Fixed stub axle for a trolley wheel that runs on an I-beam's lower flange and carries part of a 3000 kg hoist. It stands out from one side of a steel plate. Distances run from the plate's face on the wheel's side.

- Plate: 20 mm thick, S355, with a 35 mm bore
- Ball bearing 40 x 68 x 15, from 17 to 32 mm
- Roller bearing 35 x 72 x 17, from 37 to 54 mm, under the tread; loose washers fill the space between the inner rings
- Both inner rings stand still and must be held endways
- Wheel: its hub's back face is at 9 mm, open to 48 mm diameter there; a cap closes its bore at 61 mm
- Load: up to 22 kN across the axle, at 45.5 mm
- Indoors, dusty
- 8000 a year

As a cantilever, the axle thickens toward the plate along with its bending moment: 35 mm under the roller bearing, 40 mm under the ball bearing, then a 46 mm collar and a 62 mm flange. The highest stress in these steps is where the 40 mm seat meets the collar: 22,000 N x 28.5 mm / 6283 mm³ = 100 MPa. The shoulders there have rounded roots, 1 mm at the bearings and 3 mm at the flange, since a sharp corner would start a fatigue crack.

The flange is 7 mm thick and lies against the plate, where a weld round its edge takes the bending; a 35 mm end in the bore centres it. S355 is chosen because it welds well. 

The collar stops the inner rings on one side. On the other, a groove just outside the roller bearing takes a circlip. The axle is turned from bar, and both seats are ground together with their fillets.

The part in CadQuery (millimetres):

```python
"""Wheel axle. Stations run along z toward the plate, whose face on the wheel's side is at z = 88."""

import cadquery as cq

TIGHT = 0.04  # on a seat that is pressed
SHAFT_FILLET = 1
BEARING = {"6008": (40, 68, 15), "6204": (20, 47, 14), "6208": (40, 80, 18),
           "6304": (20, 52, 15), "6305": (25, 62, 17), "61904": (20, 37, 9), "61926": (130, 180, 24),
           "NJ213": (65, 120, 23), "NJ307": (35, 80, 21), "NJ1010": (50, 80, 16), "NU204": (20, 47, 14), "NU207": (35, 72, 17),
           "51105": (25, 42, 11), "51106": (30, 47, 11), "51108": (40, 60, 13)}
HANGER_IN = 50
HANGER_T = 10
WASHER_T = 4
WASHERS_INSIDE = 7
PLATE_IN = HANGER_IN + HANGER_T + WASHERS_INSIDE * WASHER_T
PLATE_T = 20
PLATE_OUT = PLATE_IN + PLATE_T
AXLE_D, AXLE_SUNK, AXLE_TIP_D, AXLE_PROUD = 35, 0.5, 22, 1.5
AXLE_COLLAR_D, AXLE_FLANGE_D, AXLE_FLANGE_T = 46, 62, 7  # a 6 mm fillet weld joins the flange to the inside of the plate
WHEEL_BEARINGS = ("NU207", "6008")
WHEEL_BEARINGS_AT = (34, 56)


def wheel_axle_section(edge=0.8, collar_fillet=3):
    """It grows with the bending moment, from the DIN 471 groove to the flange; all its shoulders are rounded."""
    (small, _, _), (large, _, width) = [BEARING[size] for size in WHEEL_BEARINGS]
    inner, outer = WHEEL_BEARINGS_AT
    start, end, tip = inner - 5, PLATE_OUT - AXLE_SUNK, PLATE_OUT + AXLE_PROUD
    small_r, large_r, groove_r = small / 2, large / 2, (small - 2) / 2
    collar_r, flange_r = AXLE_COLLAR_D / 2, AXLE_FLANGE_D / 2
    seat_r, r = (AXLE_D + TIGHT) / 2, AXLE_TIP_D / 2
    small_end, large_end, collar_end = outer + SHAFT_FILLET, outer + width, PLATE_IN - AXLE_FLANGE_T
    return (
        cq.Workplane("XZ")
        .moveTo(0, start)
        .lineTo(small_r - edge, start)
        .lineTo(small_r, start + edge)
        # retaining ring groove
        .lineTo(small_r, inner - 1.6)
        .lineTo(groove_r, inner - 1.6)
        .lineTo(groove_r, inner)
        .lineTo(small_r, inner)
        # bearing seats
        .lineTo(small_r, small_end - SHAFT_FILLET)
        .tangentArcPoint((small_r + SHAFT_FILLET, small_end), relative=False)
        .lineTo(large_r, small_end)
        .lineTo(large_r, large_end - SHAFT_FILLET)
        .tangentArcPoint((large_r + SHAFT_FILLET, large_end), relative=False)
        # collar and flange
        .lineTo(collar_r, large_end)
        .lineTo(collar_r, collar_end - collar_fillet)
        .tangentArcPoint((collar_r + collar_fillet, collar_end), relative=False)
        .lineTo(flange_r, collar_end)
        .lineTo(flange_r, PLATE_IN)
        # seat in the plate, and the tip
        .lineTo(seat_r, PLATE_IN)
        .lineTo(seat_r, end - edge)
        .lineTo(seat_r - edge, end)
        .lineTo(r, end)
        .lineTo(r, tip - 1)
        .lineTo(r - 1, tip)
        .lineTo(0, tip)
        .close()
    )


result = wheel_axle_section().revolve(360, (0, 0, 0), (0, 1, 0))
```
